A thumbscrew locks the turning bezel of a dial gauge through this piece. Take distances from the screw's axis along the gauge's axis, and heights from the bezel's plain band, which is 55 mm across. The M3 screw points inwards, has a 9 mm head, chamfered beneath to a flat 8.2 mm across, and pulls with up to 330 N. In front of it, the band runs from 2.5 to 5.3 mm, where a larger knurl begins. Behind it is the case, whose surface is 1.5 mm lower. The case has a drilled socket 3.9 mm across and 0.7 mm deep, plus the drill's point, centred 4.8 mm behind the screw. The piece must press on the band, must not turn with the screw, and must not mark the bezel by twisting. Oily hands; 8,000 a year.

The screw sits between two supports at different heights, so the shoe is a small lever: a flat toe on the band and a bent heel standing in the socket. The heel stops it from turning with the screw.

The toe ends at 5.0 mm, 0.3 mm short of the knurl, and overlaps the band by 2.5 mm. With the heel at 4.8 mm, about half the pull, 160 N, reaches the toe. The screw's head covers nearly the whole flat, so only 0.9 mm of toe reaches past the flat of its underside. The strip is weakest at the screw's hole, where 2.4 x 0.8 mm is left and bends to about 560 MPa.

It is stamped and bent from 420 stainless, then hardened to 45 HRC for that stress and against wear under the screw. The 3.2 mm hole leaves 1.2 mm on each side, enough for a clean punch. The heel narrows to 3.6 mm to enter the socket, and its end is tapered to fit the cone left by the drill.

The model, in OpenSCAD:

```openscad
// Clamp shoe. The toe lies on the bezel's collar. The heel stands in a socket of the case, so that the screw can't turn the shoe.

$fn = 96;
eps = 0.01;

SHOE_T = 0.8;
SHOE_R = 1.2;
SHOE_W = 5.6;
SHOE_HOLE = 3.2;
TOE_X = -5;
HEEL_X = 4.8;
HEEL_W = 3.6;
HEEL_L = 2.25;

function arc(c, r, from, sweep) =
    let (n = max(1, ceil($fn * abs(sweep) / 360)))
    [for (i = [0:n]) c + r * [cos(from + sweep * i / n), sin(from + sweep * i / n)]];

// The corner p between its neighbours a and b, rounded to the radius r
function rounded(a, p, b, r) =
    r == 0 ? [p] :
    let (
        u = (a - p) / norm(a - p),
        v = (b - p) / norm(b - p),
        half = acos(u * v) / 2,
        c = p + (u + v) / norm(u + v) * r / sin(half),
        start = p + u * r / tan(half) - c,
        turn = cross(u, v) < 0 ? 1 : -1
    )
    arc(c, r, atan2(start.y, start.x), turn * (180 - 2 * half));

// The section of the bent strip
module bent() {
    bend = [HEEL_X - SHOE_T / 2 - SHOE_R, -SHOE_R];
    rotate([90, 0, 0])
        linear_extrude(2 * SHOE_W, center = true)
            polygon(concat(
                [[TOE_X, SHOE_T]],
                arc(bend, SHOE_R + SHOE_T, 90, -90),
                [[HEEL_X + SHOE_T / 2, -HEEL_L], [HEEL_X - SHOE_T / 2, -HEEL_L]],
                arc(bend, SHOE_R, 0, 90),
                [[TOE_X, 0]]
            ));
}

// x, y and corner radius
side = [
    [TOE_X, SHOE_W / 2, 1],
    [1.2, SHOE_W / 2, 2],
    [2.8, HEEL_W / 2, 0.5],
    [HEEL_X + SHOE_T, HEEL_W / 2, 0]
];

module shoe_outline() {
    corners = concat(
        [for (p = side) [p.x, -p.y, p.z]],
        [for (i = [len(side) - 1:-1:0]) side[i]]
    );
    n = len(corners);
    xy = [for (p = corners) [p.x, p.y]];
    linear_extrude(2 * SHOE_W, center = true)
        polygon([
            for (i = [0:n - 1])
                each rounded(xy[(i + n - 1) % n], xy[i], xy[(i + 1) % n], corners[i].z)
        ]);
}

// It fits the cone at the foot of a drilled hole.
module heel_point() {
    translate([HEEL_X, 0, -HEEL_L])
        rotate([90, 0, 90])
            linear_extrude(SHOE_T, center = true)
                polygon([
                    [-HEEL_W / 2, eps],
                    [-HEEL_W / 2, 0],
                    [1 - HEEL_W / 2, -0.6],
                    [HEEL_W / 2 - 1, -0.6],
                    [HEEL_W / 2, 0],
                    [HEEL_W / 2, eps]
                ]);
}

module shoe() {
    difference() {
        union() {
            intersection() {
                bent();
                shoe_outline();
            }
            heel_point();
        }
        translate([0, 0, -eps])
            cylinder(d = SHOE_HOLE, h = SHOE_T + 2 * eps);
    }
}

shoe();
```
